We need the ring that closes the front of a joint motor in a walking robot's arm and carries the rotor's front bearing. It also lines the motor up with its gear.

Measure from the joint between gear case and motor housing, positive toward the motor. The gear case has a recess 54 across and 2.5 deep. The housing has a bore of 62, 3 deep to a shoulder; an O-ring of 1.5 cord lies at its mouth and needs a wall on its inside. The bearing is 20 x 32 x 7 and sits from 0 to 7. A wave washer, 31.6 across and 1 high when pressed, pushes on its outer ring from the gear side with 40 N, so that ring must slide.

Keep clear of the gear's rotating part, which ends at -3, the windings (bore 40, from 4.5) and the rotor (35 across, from 8). Indoor use, 40 a year.

Two centring jobs and a sliding bearing seat have to share one axis, so this is a turned ring in 6061. The rim and the bearing bore are cut in one set-up.

A spigot of 53.96, 2 long, enters the gear's recess. A rim of 61.96, 3 thick, fills the housing's bore and is trapped between shoulder and gear case, so it needs no screws. The rim's edge is also the inner wall for the O-ring.

The seat is 32 across and runs from -1 to 7: 7 mm for the bearing and 1 for the pressed washer. A lip 1 thick with a 28 hole backs the washer and lets the 20 mm shaft through. The collar round the bearing is 37 across, which leaves a 2.5 wall and 1.5 of air to the windings. It ends at 7, 1 mm short of the rotor. The gear side starts at -2, 1 mm from the rotating part.

The part in build123d (millimetres):

```python
"""Medium bearing shield. The joint between gear case and motor housing is at z = 40, and z runs toward the motor."""

from collections import namedtuple
from math import radians, sin, tan
from build123d import *

Drum = namedtuple("Drum", "name gear flange circle screw out body top collar stator rotor flute ratio rated peak speed")
MEDIUM = Drum("Medium", 70, 86, 78, 4, 54, 72, 68, 64, 60, 35, 6.3, 160, 64, 120, 140)
MOTOR_Z = 40
FRONT_BEARING_Z = 40
PRELOAD_Z = (39, 40)
FIT = 0.04
HERE = Location()


def joined(corners):
    """A face from corners (start, middle, end), each an arc or a point, with lines between them."""
    edges = []
    for (a, m, b), following in zip(corners, corners[1:] + corners[:1]):
        if (a - b).length > 1e-6:
            edges.append(Edge.make_three_point_arc(a, m, b))
        if (b - following[0]).length > 1e-6:
            edges.append(Edge.make_line(b, following[0]))
    face = Face(Wire(edges))
    return face if face.normal_at().Z > 0 else -face


def outline(*points):
    """A polygon of (u, v) or (u, v, corner radius)."""
    corners = []
    for k, point in enumerate(points):
        here, r = Vector(point[:2]), point[2] if len(point) > 2 else 0
        back, on = ((Vector(points[i % len(points)][:2]) - here).normalized() for i in (k - 1, k + 1))
        half = radians(back.get_angle(on)) / 2
        middle = here + (back + on).normalized() * (r / sin(half) - r) if r else here
        corners.append((here + back * (r / tan(half)), middle, here + on * (r / tan(half))))
    return joined(corners)


def turned(profile, places=HERE, mode=Mode.ADD):
    """Revolves a profile of (r, z) or (r, z, corner radius) about the z of each place."""
    solid = Solid.revolve(Plane.XZ * outline(*profile), 360, Axis.Z)
    add([place * solid for place in (places if isinstance(places, list) else [places])], mode=mode)


size = MEDIUM

spigot, rim, top = (size.out - FIT) / 2, (size.stator + 2 - FIT) / 2, FRONT_BEARING_Z + 7
with BuildPart() as p:
    turned([(14, 38), (spigot - 0.5, 38), (spigot, 38.5), (spigot, MOTOR_Z), (rim, MOTOR_Z), (rim, 42.5), (rim - 0.5, 43), (18.5, 43), (18.5, top),
            (16.5, top), (16, top - 0.5), (16, PRELOAD_Z[0]), (14, PRELOAD_Z[0])])

result = p.part
```
